- The lower frame member along one side of a 3 m cart. It holds the bottom edges of three removable covers, the heaviest about 16 kg.
- Datum: the covers' back face, the floor and the cart's middle.
- Covers: lower edge 50 mm above the floor. M6 screws 72 mm above the floor, at -1471, -1357, -1090, -782, -720, -100, 525, 576, 980, 1357 and 1471 mm.
- Corners at ±1,489 mm, where matching end members arrive at right angles.
- Upright posts stand on it, 100 mm above the floor.
- Two battery runners end 50 mm behind the covers, tops at 100 mm. They hang from other beams and are only tied here.
- Covers come off for service from outside, with nothing to hold behind.
- 100 a year.

Two faces are needed: an upright one for the screws and a level one for the posts and runners. Angle iron 50 x 50 x 6 has both, so the rail is sawn from stock S235 and welded in.

One leg hangs from 100 to 50 mm above the floor behind the covers. The other points inward at the top, where the posts stand on it and the runners butt against its edge.

The bar is 2,978 mm long. Its inward leg is mitred at 45° at both ends, so the end members close the corners without overlap.

Eleven M6 holes are tapped in the upright leg, 28 mm below the heel. Six millimetres is one screw diameter of thread, enough for light covers, and it saves loose nuts. They are tapped after welding, because weld shrinkage along 3 m would shift them.

The part in build123d (millimetres):

```python
"""Far rail. The origin is the heel's end at the -1,489 mm corner, 100 mm above the floor on the covers' back face.
Z runs along the bar toward the +1,489 mm corner, X points inward and Y points down."""

from build123d import *

DECK_L = 3000
OVERHANG = 8
FRAME_X = DECK_L / 2 - OVERHANG
SKIN, SEAM = 3, 2
HEM = 50
POST = (50, 50, 6)
GAUGE = 30
CORNER_GAUGE = 18
POST_X = FRAME_X - SKIN
RAIL_Z = HEM + POST[1]
NOTCH = 105
NOTCH_X = FRAME_X - NOTCH
RECESS_X = (-752, -210)
DOOR_END = 555
LATCH_POST_X = DOOR_END + SEAM / 2 + POST[0]
TOP_ROW, LOW_ROW, CORNER_ROW = 540, 72, 400  # heights of the cover screws
CASTER_TAB_X, DRIVE_TAB_X = -1090, 980
FAR_TABS_X = (-720, -100, 525)
CASTER_COLUMNS = (GAUGE - NOTCH_X, CASTER_TAB_X, RECESS_X[0] - GAUGE)
DRIVE_COLUMNS = (LATCH_POST_X - GAUGE, DRIVE_TAB_X, NOTCH_X - GAUGE)
CASTER_SCREWS = [(x, z) for x in CASTER_COLUMNS for z in (LOW_ROW, TOP_ROW)] + [(CORNER_GAUGE - POST_X, z) for z in (LOW_ROW, CORNER_ROW)]
DRIVE_SCREWS = [(x, z) for x in DRIVE_COLUMNS for z in (LOW_ROW, TOP_ROW)] + [(POST_X - CORNER_GAUGE, z) for z in (LOW_ROW, CORNER_ROW)]
FAR_SCREWS = [(x, z) for x in FAR_TABS_X for z in (LOW_ROW, TOP_ROW)]
MIDDLE = [(0, 0)]


def rod(d, start, end, spots=MIDDLE, plane=Plane.XY, mode=Mode.ADD):
    """A cylinder at each spot of the plane, from start to end along its normal."""
    with Locations(*[plane.location * Pos(u, v, (start + end) / 2) for u, v in spots]):
        Cylinder(d / 2, abs(end - start), mode=mode)


def holes(d, start, end, spots=MIDDLE, plane=Plane.XY):
    rod(d, start, end, spots, plane, Mode.SUBTRACT)


def outline(*corners, plane=Plane.XY):
    """A polygon of corners (u, v) or (u, v, radius)."""
    if sum(a[0] * b[1] - b[0] * a[1] for a, b in zip(corners, corners[1:] + corners[:1])) < 0:
        corners = corners[::-1]
    with BuildSketch(plane) as face:
        Polygon(*[c[:2] for c in corners], align=None)
        for u, v, radius in (c for c in corners if len(c) == 3):
            fillet(face.vertices().sort_by_distance((u, v, 0))[0], radius)
    return face.sketch


def angle_bar(section, start, end, mitres=(False, False)):
    """Angle iron along Z with its heel on the axis; a mitre shortens the leg that lies along X."""
    w, h, wall = section
    with BuildPart() as bar:
        extrude(outline((0, 0), (w, 0), (w, wall), (wall, wall), (wall, h), (0, h), plane=Plane.XY.offset(start)), end - start)
        for mitred, z, way in zip(mitres, (start, end), (1, -1)):
            if mitred:
                extrude(outline((0, z), (w, z), (w, z + way * w), plane=Plane.XZ), -h, mode=Mode.SUBTRACT)
    return bar.part


start = -POST_X
end = POST_X
mitres = (True, True)
screws = CASTER_SCREWS + FAR_SCREWS + DRIVE_SCREWS

with BuildPart() as bar:
    add(angle_bar(POST, 0, end - start, mitres))
    holes(6, 0, POST[2], [(RAIL_Z - z, along - start) for along, z in screws if z == LOW_ROW], Plane.YZ)

result = bar.part
```
